- A handle on the front of a plug-in network module: swung 90 degrees forward by one finger, it releases the latch and then serves to pull the module out with 25 N.
- Datum: the pivot axis; the module's face is 3.0 behind it (mm).
- Pivots: two 0.98 pins reaching inwards from lugs whose inner faces are 9.7 apart.
- Plug: passes through the handle, 11.9 wide, from 2.4 to 9.2 above the axis, with a latch 6.3 wide on top. A fitted plug must block the swing.
- Latch toe: 4.4 wide, 0.6 below the axis. It must be pushed to 2.1 below and stay there; about 8.5 N.
- Snap: horns 11.8 over their sides, with ridges 0.2 high, 10.3 above the axis, their crests 0.65 behind it.
- End stops: faces 1.05 behind the axis, from 1.15 below it downwards.
- Upright, the handle rests on seats on the lugs: 1.6 above the axis, from 1.05 behind it backwards.
- Width limit 14.2, for the next port.
- 300,000 a year.

The arms must spring over the ridges, yet the shape needs tight bends. So I stamp it from soft 0.5 stainless 420 with 0.75 inside radii, then harden and plate it.

The crossbar runs 1.6 to 2.1 above the axis, just under the plug. The arms are 12.4 apart inside and clear its sides. At the top two grips turn in and leave 7.6 between them: the plug's latch passes, but its body stands in the grips' way down.

A lip in front of the crossbar is the cam. Its edge is 2.1 ahead of the axis and 0.6 below, so after 90 degrees it holds the toe 2.1 below the axis, and the toe's push 0.6 behind the axis keeps it open. Behind, a yoke arches over the toe and carries two ears with 1.1 holes. The ears' heels meet the stops.

Under 25 N the crossbar bends beside the yoke: 12.5 x 3.15 / 0.075 = 525 MPa, which hardened 420 stands.

The part in CadQuery (millimetres):

```python
"""Bail."""

import math

import cadquery as cq

NOSE_H = 13.2
HORN_Z = 12.2
PIVOT_Z = 1.9
BAIL_T = 0.5
BAIL_R = 0.75
BAIL_W = 13.4
BAIL_FRONT, BAIL_REAR, BAIL_SEAT = -1.4, 2.1, 1.6
BAIL_WAIST = -0.1  # leaves room for the grip's bend
BAIL_TOP, GRIP_H, GRIP_Y = NOSE_H - PIVOT_Z, 2, 3.8
LIP_X, LIP_W, CAM_W, CAM_Z, RELIEF = -2.1, 8.4, 4.4, -0.6, 0.6
YOKE_X, YOKE_W, ARCH_W, ARCH_Z = 2.7, 6.6, 5, -0.4
EAR_Y, EAR_R, EAR_HOLE, HEEL, HEEL_R = 4.7, 1.05, 1.1, 1.85, 1.5
DIMPLE_X, DIMPLE_D, DIMPLE_H = 1.2, 0.5, 0.3


def across(points, width):
    """Extrudes a side view (x, z) to both sides of the middle."""
    return cq.Workplane("XZ").polyline(points).close().extrude(width / 2, both=True)


def block(x0, x1, width, z0, z1):
    return across([(x0, z0), (x1, z0), (x1, z1), (x0, z1)], width)


def strip(plane, corner, leg_x, leg_y, t, r):
    """The section of a bent strip, from the sharp corner of its outer face and the signed lengths of its legs."""

    def at(x, y):
        return corner[0] + math.copysign(x, leg_x), corner[1] + math.copysign(y, leg_y)

    bend, end_x, end_y = r + t, abs(leg_x), abs(leg_y)
    outer, inner = bend - bend * math.sqrt(0.5), bend - r * math.sqrt(0.5)
    return (
        plane.moveTo(*at(end_x, 0))
        .lineTo(*at(bend, 0))
        .threePointArc(at(outer, outer), at(0, bend))
        .lineTo(*at(0, end_y))
        .lineTo(*at(t, end_y))
        .lineTo(*at(t, bend))
        .threePointArc(at(inner, inner), at(bend, t))
        .lineTo(*at(end_x, t))
        .close()
    )


t, r = BAIL_T, BAIL_R
bend, knee, grip_z = r + t, BAIL_SEAT - r, BAIL_TOP - GRIP_H

# Half the crossbar and one arm, trimmed to the arm's side view
bail = strip(
    cq.Workplane("YZ"), (BAIL_W / 2, BAIL_SEAT), -BAIL_W / 2, BAIL_TOP - BAIL_SEAT, t, r
).extrude(3, both=True)
bail = bail.intersect(
    across(
        [
            (BAIL_FRONT, 0),
            (BAIL_REAR, 0),
            (BAIL_REAR, BAIL_TOP),
            (BAIL_WAIST, BAIL_TOP),
            (BAIL_WAIST, grip_z),
            (BAIL_FRONT, BAIL_SEAT + bend),
        ],
        2 * BAIL_W,
    )
)

# Grip tab, turned in beside the plug's latch
grip = strip(
    cq.Workplane("XY", origin=(0, 0, grip_z)),
    (BAIL_FRONT, BAIL_W / 2),
    BAIL_WAIST - BAIL_FRONT,
    GRIP_Y - BAIL_W / 2,
    t,
    r,
).extrude(GRIP_H)
bail = bail.union(grip)

# Lip in front and yoke behind, bent down between reliefs
for way, face, width, foot in ((-1, LIP_X, LIP_W, CAM_Z), (1, YOKE_X, YOKE_W, -EAR_R)):
    root = face - way * (bend + t / 2)
    bail = bail.cut(block(root, face, width + 2 * RELIEF, 0, BAIL_SEAT + t))
    flange = strip(
        cq.Workplane("XZ"), (face, BAIL_SEAT + t), root - face, foot - BAIL_SEAT - t, t, r
    ).extrude(-width / 2)
    bail = bail.union(flange)

# The lip narrows to the cam's edge
bail = bail.cut(
    cq.Workplane("YZ", origin=(LIP_X, 0, 0))
    .polyline([(CAM_W / 2, CAM_Z), (LIP_W / 2, CAM_Z), (LIP_W / 2, BAIL_SEAT - bend)])
    .close()
    .extrude(t)
)

# The yoke arches over the latch's toe
bail = bail.cut(block(YOKE_X - t, YOKE_X, ARCH_W, -EAR_R, ARCH_Z))

# Ear on the yoke, with the pivot hole and the heel that ends the swing
corner = strip(
    cq.Workplane("XY", origin=(0, 0, -EAR_R)),
    (YOKE_X, EAR_Y),
    -bend - t,  # runs on into the ear
    YOKE_W / 2 - EAR_Y,
    t,
    r,
).extrude(knee + EAR_R)
ear = (
    cq.Workplane("XZ", origin=(0, EAR_Y, 0))
    .polyline(
        [
            (YOKE_X - bend, -EAR_R),
            (YOKE_X - bend, knee),
            (0, EAR_R),
            (-HEEL, EAR_R),
            (-HEEL, -EAR_R),
        ]
    )
    .close()
    .moveTo(0, 0)
    .circle(EAR_HOLE / 2)
    .extrude(t)
    .edges("|Y")
    .edges("<X")
    .edges(">Z")
    .fillet(HEEL_R)
)
bail = bail.union(corner).union(ear)

# Dimple that snaps behind the ridge on the body's horn; the punch leaves a pit outside
dimple, pit = (
    cq.Workplane(
        obj=cq.Solid.makeCone(
            DIMPLE_D / 2 + DIMPLE_H,
            DIMPLE_D / 2,
            DIMPLE_H,
            pnt=cq.Vector(DIMPLE_X, y, HORN_Z - PIVOT_Z),
            dir=cq.Vector(0, -1, 0),
        )
    )
    for y in (BAIL_W / 2 - t, BAIL_W / 2)
)
bail = bail.union(dimple).cut(pit)

result = bail.mirror("XZ", union=True)
```
